- Hooks a boat's detachable bow onto the main hull's end wall; worked by hand at the waterside, with sand about.
- Datum: the pin's locked position.
- Pin: 10 mm neck, 18 mm head. The head's back is flat to 13 mm across and coned outside that. Between head and shoulder there is 3.6 mm.
- The head enters 20 mm to one side of the datum, then slides level to it.
- Behind: a pocket in the plastic wall, 19.5 mm wide, takes the head.
- Load per pin: 380 N pulling straight out, plus 125 N up or down.
- At the waterline in use, fresh or salt.
- 60 a year.

Washed by salt water and rubbed by a steel pin, this has to be 316. It is flat, so laser cutting makes it complete; tumbling takes off the sharp edges.

Thickness is 3 mm, which leaves 0.6 mm of play between head and shoulder for sand. The pull draws the plate away from the wall, so only its screws hold it, in two rows 20 mm above and below the slot's middle. Each lip of the slot takes 190 N about 14 mm from its row: 2.7 N m, which bends the bridges at the two ends of the keyhole. The one at the locked end is 14.7 mm wide; even if it took all of this alone, it would see about 120 MPa, and 316 yields at about 200.

The eye is 19.5 mm, 1.5 mm larger than the head. From there the slot narrows from 17.5 mm to 10.6 over 11 mm. Once its head is in the eye, the pin needn't be aimed, and the head's cone rides on the closing edges and draws the bow in. At the locked end the slot has 0.3 mm each side of the neck, so it carries the load both up and down. Four M5 holes round a 60 x 56 mm outline spread the pull on the plastic wall.

CAD program (CadQuery, mm):

```python
"""Keyhole plate. The slot flares out to its eye, and leads the pin in."""

import cadquery as cq

SIDES = (-1, 1)
CLEAR = {3: 3.4, 4: 4.5, 5: 5.5, 6: 6.6, 8: 9}  # clearance holes by thread
PIN_SHIFT = 20
PIN_NECK = 10
PIN_PLAY = 0.3
KEYHOLE_T, KEYHOLE_SIZE, KEYHOLE_D, KEYHOLE_THROAT = 3, (60, 56), 19.5, 5
KEYHOLE_BOLTS = [(PIN_SHIFT / 2 + a * 21, b * 20) for a in SIDES for b in SIDES]

slot, mouth = PIN_NECK / 2 + PIN_PLAY, KEYHOLE_D / 2 - 1

keyhole = (
    cq.Workplane("XY")
    .center(PIN_SHIFT / 2, 0)
    .slot2D(PIN_SHIFT + 2 * slot, 2 * slot)
    .extrude(KEYHOLE_T)
)
flare = (
    cq.Workplane("XY")
    .polyline([(KEYHOLE_THROAT, slot), (KEYHOLE_THROAT, -slot), (PIN_SHIFT - 4, -mouth), (PIN_SHIFT - 4, mouth)])
    .close()
    .extrude(KEYHOLE_T)
)
eye = cq.Workplane("XY").center(PIN_SHIFT, 0).circle(KEYHOLE_D / 2).extrude(KEYHOLE_T)
bolts = cq.Workplane("XY").pushPoints(KEYHOLE_BOLTS).circle(CLEAR[5] / 2).extrude(KEYHOLE_T)

plate = (
    cq.Workplane("XY")
    .center(PIN_SHIFT / 2, 0)
    .rect(*KEYHOLE_SIZE)
    .extrude(KEYHOLE_T)
    .edges("|Z")
    .fillet(6)
    .cut(keyhole)
    .cut(flare)
    .cut(eye)
    .cut(bolts)
)

result = plate
```
